Each drive wheel of a mobile robot is pressed to the floor by a coil spring between a swinging arm and the chassis. We need the seat that holds the spring at either end.

- Spring: 45 mm outside, 38 mm inside, 160 mm free length, 2 N/mm. It should press with about 150 N at rest.
- Mounting faces: 92 mm apart at rest, each with an M5 thread on the spring's axis. The lower one is a 48 mm square steel pad, the upper one a steel shelf. Both are powder coated.
- Motion: the faces close by 27 mm and open by 16 mm, while the lower one tilts by up to 6 degrees and shifts by up to 5.6 mm sideways, the way its upright axis leans.
- Load: up to about 205 N along the spring.
- Dust and splashes from the floor.
- Two springs per robot, so 1,600 seats a year.

The spring has to be 85 mm long to press with 150 N, and the faces are 92 mm apart. A 3 mm flange at each end leaves 86 mm, which gives 148 N.

The seat is turned from acetal bar. The plastic keeps the moving coil end off the powder coat, and the load is small: 205 N on the ring under the wire is about 0.5 MPa. The flange is 48 mm across, the width of the pad, and covers the 45 mm coil.

A 36 mm spigot stands 8 mm into the spring, with 1 mm clearance all round. At 6 degrees of tilt the top of the lower flange has also moved 5.9 mm sideways under a spring 59 mm long, which adds 5.7 degrees. Up to the spigot's chamfer, 6 mm above the flange, the coil then shifts by up to 6 x tan 11.7° = 1.2 mm. That is more than the 1 mm on one side, so the coil can rub on the lower spigot near the top of the travel, but less than the 2 mm of play across it, so it doesn't bind. The spigot's end has a 2 mm chamfer to lead the spring on. One M5 screw through a 5.5 mm bore holds the seat.

CAD program (FreeCAD, mm):

```python
"""Spring seat."""

import FreeCAD as App
import Part
from FreeCAD import Vector

CLEAR = {3: 3.4, 4: 4.5, 5: 5.5, 6: 6.6, 8: 9}  # ISO 273, medium
CUP_D, CUP_T, CUP_SPIGOT, CUP_H = 48, 3, 36, 11  # the springs' seats


def turned(*outline):
    """Revolves an outline of (radius, z) about z."""
    points = [Vector(r, 0, z) for r, z in outline]
    half = Part.Face(Part.makePolygon(points + points[:1]))
    return half.revolve(Vector(0, 0, 0), Vector(0, 0, 1), 360)


inner, spigot = CLEAR[5] / 2, CUP_SPIGOT / 2
seat = turned((inner, 0), (CUP_D / 2, 0), (CUP_D / 2, CUP_T), (spigot, CUP_T), (spigot, CUP_H - 2), (spigot - 2, CUP_H), (inner, CUP_H))

result = seat
Part.show(result)
```
